This clear cover closes the front of a small dial gauge used on building sites. The datum is the rim of its steel case.

- The case's mouth is 48.5 mm inside and 50.1 mm outside, with a slightly springy 0.8 mm wall.
- A steel bezel, 50.4 mm inside, is pressed down over the cover. Its lip bears on the front face round a 43 mm opening, and is fixed wherever it comes to rest.
- The whole 43 mm must be clear and free of marks.
- Behind it, a pin 15.3 mm from the centre ends 1.16 mm behind the rim.
- It must not rattle, though the drawn case varies a little.
- It bears no pressure, since the case is vented. -10 to 50 °C, dust and knocks.
- 50,000 a year; cheaper than cut glass.

Glass would need a separate gasket to stop it rattling. Acrylic can be moulded with its own seat, and is clear and tough enough here.

The disc is 1.5 mm thick and 49.9 mm across, 0.25 mm clear of the bezel all round. On its back stands a ring 0.8 mm deep. It tapers from 48.6 mm at its root to 48.1 mm, so it enters the 48.5 mm mouth easily and then wedges. The bezel's lip presses it home, and the cone takes up the case's variation.

The ring lies near the edge, well outside the 43 mm view and clear of the pin. A 0.4 mm fillet strengthens its inner root.

The mould parts at the seat, behind the disc. The rim has 3° of draft, and the gate is there too, where the bezel hides its mark. The front edge is rounded to 0.8 mm, also under the bezel.

The part in FreeCAD (millimetres):

```python
"""Window. z = 0 is the back of its disc, 0.1 mm in front of the case's rim once pressed home; z rises toward the reader of the dial."""

import math

import FreeCAD as App
import Part
from FreeCAD import Vector

CASE_T = 0.8
CASE_D = 50.1
WINDOW_D = 49.9
WINDOW_T = 1.5
PILOT_D, PILOT_W, PILOT_H, PILOT_LEAD = CASE_D - 2 * CASE_T + 0.1, 1.1, 0.8, 0.25  # the window's conical rim wedges in the case's springy mouth


def turned(*profile):
    """A round piece from the (radius, z) corners of its half section."""
    points = [Vector(r, 0, z) for r, z in profile]
    face = Part.Face(Part.makePolygon(points + points[:1]))
    return face.revolve(Vector(0, 0, 0), Vector(0, 0, 1), 360)


outer, inner = PILOT_D / 2, PILOT_D / 2 - PILOT_W

window = Part.makeCone(WINDOW_D / 2, WINDOW_D / 2 - WINDOW_T * math.tan(math.radians(3)), WINDOW_T)
window = window.makeFillet(0.8, [e for e in window.Edges if e.CenterOfMass.z > WINDOW_T - 0.001])
window = window.fuse(
    turned((inner, 0), (inner + PILOT_LEAD, -PILOT_H), (outer - PILOT_LEAD, -PILOT_H), (outer, 0))
).removeSplitter()
window = window.makeFillet(
    PILOT_H / 2,
    [e for e in window.Edges if isinstance(e.Curve, Part.Circle) and abs(e.Curve.Radius - inner) < 0.001],
)

result = window
Part.show(result)
```
